The crew fills a helicopter's tanks from a can, in wind. This part receives the petrol on top of the body and leads it into the filler neck.

- Neck: aluminium, 30 mm wide, M24 × 1.5 internal thread, 18 mm deep, upright. Its flat top carries a rubber seal of 24 × 30 mm, which should end up 1.2 mm thick.
- The body's skin has a 32 mm hole round the neck and must not be loaded. It lies 1.3 mm below the neck's top at the neck's axis, and about level with it 44 mm further forward.
- A vented rubber plug for a 16 mm hole closes the way down after filling. Its head is 16 mm high.
- Splashes and drips of up to 0.2 L must stay inside until they drain.
- Removable by hand, to get at the seal.
- Petrol with oil, sun, rain, vibration.
- 30 a year.

A can spills most at the start and the end of a pour, so the part is a wide bowl over a narrow throat. Inside it is 83 mm wide and 42 mm deep, which holds about 220 cm³ with the plug in.

The open bowl also catches rain, 5.4 cm³ for each millimetre that falls. After 16 mm the water covers the plug and can enter by its vent, and any less runs into the tanks when the plug is pulled; there it can stop the engines. A cap would help only while the aircraft is parked, and rain falls in flight too. So the plug's designer is asked for one without a vent, for the same 16 mm hole and with the same 16 mm head; the tanks don't need the vent, as each has a breather of its own. And the crew must mop the bowl dry before pulling the plug.

Acetal stands petrol and oil, doesn't rust, and cuts cleanly. But the plain grade won't do: it chalks and cracks in the sun, and it insulates, so poured petrol or a cloth can charge the bowl and a spark can light the vapour. So the rod is black acetal made conductive with carbon black, with at most 1 MΩ from rim to neck. The aluminium neck then takes up the charge, but the frame's side plates between it and the landing gear are anodised, which insulates. So the harness's designer is asked for a wire of 1.5 mm², about 0.6 m long, from an M5 screw in the neck's foot to an M6 screw under a landing gear clamp, with its lugs on bare metal. The crew clips a bonding lead from the can to the landing gear before pouring. At 30 a year a mould isn't worth making, so the cup is turned from rod in one piece, with no joint to leak.

The walls are 3.5 mm and the floor 4 mm. The floor also holds the plug, so the 16 mm throat starts right there.

Below, a 24 mm stem carries 12 mm of M24 × 1.5 thread. The floor's underside presses the seal onto the neck. A groove, 21.6 mm wide, lets the thread run out, so the cup seats fully. The neck passes through the 32 mm hole with 1 mm to spare all round, and the seal lies above the skin. The bowl's floor clears the skin by 2.5 mm at the neck and by about 1 mm at its front edge. The 90 mm rim gives enough grip to unscrew it by hand.

The part in build123d (millimetres); the plug and the wire are pieces of their own:

```python
"""Filler cup."""

from build123d import *

CUP = 90
CUP_HIGH = 46


def outline(points):
    """A sketch through points (x, y), or (x, y, radius) where the corner is round."""
    if sum(a[0] * b[1] - a[1] * b[0] for a, b in zip(points, points[1:] + points[:1])) < 0:
        points = points[::-1]
    with BuildSketch(mode=Mode.PRIVATE) as sketch:
        Polygon(*[p[:2] for p in points], align=None)
        for p in points:
            if len(p) > 2:
                fillet(sketch.vertices().sort_by_distance((*p[:2], 0))[0], p[2])
    return sketch.sketch


def turned(start, outside, inside=(), edge=0.5, roots=None):
    """Revolves steps (diameter, up to z) about Z, in the open part; the edges that stand out are chamfered, and roots gives the radius at a shoulder's z."""
    def side(steps):
        return [(d / 2, z) for (d, to), low in zip(steps, [start] + [s[1] for s in steps]) for z in (low, to)]
    sharp = [Vector(p) for p in side(outside) + side(inside or [(0, outside[-1][1])])[::-1]]
    points = []
    for a, b, c in zip(sharp[-1:] + sharp[:-1], sharp, sharp[1:] + sharp[:1]):
        size = min(edge, 0.4 * (a - b).length, 0.4 * (c - b).length)
        if size and b.X and (b - a).cross(c - b).Z > 0:
            points += [tuple(b + (p - b).normalized() * size)[:2] for p in (a, c)]
        else:
            points.append((b.X, b.Y, roots[b.Y]) if roots and b.Y in roots else (b.X, b.Y))
    return revolve(Plane.XZ * outline(points), Axis.Z)


with BuildPart() as cup:  # from black acetal rod, made conductive with carbon black
    turned(-15, [(24, -3), (21.6, 0), (CUP, CUP_HIGH)], [(16, 4), (CUP - 7, CUP_HIGH)], 1)

result = cup.part
```
